Each end of a tractor's rear axle has a shock absorber whose lower eye needs an anchor on the axle tube.

- The tube is steel, 108 mm outside. Seen along it, the eye lies 115 mm behind its axis and 40 below.
- The eye's inner sleeve, 22 mm across and 36 long, is clamped endwise against the anchor by an M12 × 60 bolt with a 3 mm washer under its head. The sleeve's end face is the datum plane, square to the tube.
- On the anchor's side of that plane, spring clamps leave 25 mm.
- The damper pulls and pushes with up to 3 kN, nearly square to the line from tube to eye.
- Under the vehicle: stones, water and salt.
- Quantity: 300 a year.

After the sleeve and washer, 21 mm of the bolt are left. A 20 mm plate uses nearly all of it as thread, 1.7 times the diameter, so no nut is needed in the narrow space toward the spring clamps. It also fits the 25 mm that are free there.

I cut the plate from S355 and weld it upright on the tube. The eye has a 20 mm radius round the M12 thread. From there straight flanks widen to a root that hugs the tube over 50° to each side, which gives the weld length against bending.

The damper's middle plane is 28 mm from the plate's, so 3 kN also twist the lug with 84 N·m. In the 40 × 20 mm section near the eye this makes about 21 MPa. The thread, not strength, sets the thickness.

The part in CadQuery (millimetres):

```python
"""Rear damper lug."""

import math
import cadquery as cq


def sin(degrees):
    return math.sin(math.radians(degrees))


def cos(degrees):
    return math.cos(math.radians(degrees))


DAMPER_LUG_T = 20
AXLE_TUBE_D = 108
REAR_X, REAR_Z = 0, 336
REAR_DAMPER_LOW = (-115, 296)
TUBE_R = AXLE_TUBE_D / 2


def relative(point, origin):
    return (point[0] - origin[0], point[1] - origin[1])


def eye_and_root(root_a, root_b, radius):
    """A lug: an eye at the origin, with straight flanks to the two ends of its root."""
    hand = math.copysign(1, root_a[0] * root_b[1] - root_a[1] * root_b[0])
    angles = [math.atan2(y, x) + way * math.acos(radius / math.hypot(x, y)) for (x, y), way in ((root_a, -hand), (root_b, hand))]
    a, b = [(radius * math.cos(angle), radius * math.sin(angle)) for angle in angles]
    away = (cq.Vector(*root_a).normalized() + cq.Vector(*root_b).normalized()).normalized() * -radius
    return (
        cq.Workplane("XY")
        .moveTo(*a)
        .lineTo(*root_a)
        .lineTo(*root_b)
        .lineTo(*b)
        .threePointArc((away.x, away.y), a)
        .close()
    )


def lug(root_a, root_b, radius, hole, thickness):
    return eye_and_root(root_a, root_b, radius).moveTo(0, 0).circle(hole / 2).extrude(thickness)


def tube_lug(eye, spread, radius, hole, thickness):
    """A lug whose root lies on the axle tube, so many degrees to each side."""
    centre = relative((REAR_X, REAR_Z), eye)
    toward = math.degrees(math.atan2(centre[1], centre[0]))
    roots = [(centre[0] - TUBE_R * cos(toward + way * spread), centre[1] - TUBE_R * sin(toward + way * spread)) for way in (-1, 1)]
    tube = cq.Workplane("XY").moveTo(*centre).circle(TUBE_R).extrude(thickness)
    return lug(*roots, radius, hole, thickness).cut(tube)


result = tube_lug(REAR_DAMPER_LOW, 50, 20, 12, DAMPER_LUG_T)
```
